Between the spinning blade rows of a turbopump lie fixed vane rings of 0.5 mm sheet, each in two loose halves, 123.8 mm outside and repeating every 8.5 mm. Design the ring that holds two neighbouring sheets apart and centres the halves beneath it; each pump has four, so 4,000 are needed a year. Take the upper face of the lower sheet as zero. Under that sheet is a 123.92 mm register, 1.5 mm high; at the top, the next ring brings a 124 mm skirt that reaches 1 mm below the upper sheet. Blade tips run at 120 mm diameter and can shift 0.1 mm sideways, and the housing round the stack has a 126 mm bore. Six M5 screws at about 6 kN each clamp the whole stack, 36 kN in all, in high vacuum.

This ring sets the spacing of the fixed vanes, so its length between sheets matters most: 8.5 mm pitch less 0.5 mm of sheet gives 8 mm.

A skirt of 124 mm bore hangs 1.5 mm below the lower face. It gathers the loose vane halves and laps 1 mm over the register under them, with 0.08 mm of play on diameter. The same register, 123.92 mm across and 1.5 mm high, is turned on top for the next ring. It is 0.5 mm longer than the lap, so the skirts never bottom and the clamping force goes through the sheet rims.

The 121.5 mm bore clears the blade tips by 0.75 mm, or 0.65 mm after their sideways shift. The outside is 125.8 mm, which slides into the housing. The narrowest contact, from 121.5 to 123.8 mm, has 443 mm²: 36,000 / 443 = 81 MPa, well under the yield of 6061-T6.

Every surface is round, so the ring is turned complete, and the aluminium stays bare for the vacuum.

The model, in OpenSCAD:

```openscad
// Lower spacer.

$fn = 360;

SLIP = 0.04;
PLAY = 0.2;
PITCH = 8.5;
SHEET = 0.5;
SPACER_D = 126;
SPACER_BORE = 121.5;
NEST_D = 124;
NEST_H = 1.5;
NEST_LAP = 1;

outside = SPACER_D - PLAY;
nest = NEST_D - 2 * SLIP;
top = PITCH - SHEET;
skirt = SHEET + NEST_LAP;

// The outline of a turned piece, as [diameter, height].
module half_section(corners) {
    polygon([for (c = corners) [c[0] / 2, c[1]]]);
}

rotate_extrude()
    half_section([
        [SPACER_BORE, 0], [NEST_D, 0], [NEST_D, -skirt], [outside, -skirt],
        [outside, top - NEST_H], [nest, top - NEST_H], [nest, top], [SPACER_BORE, top]
    ]);
```
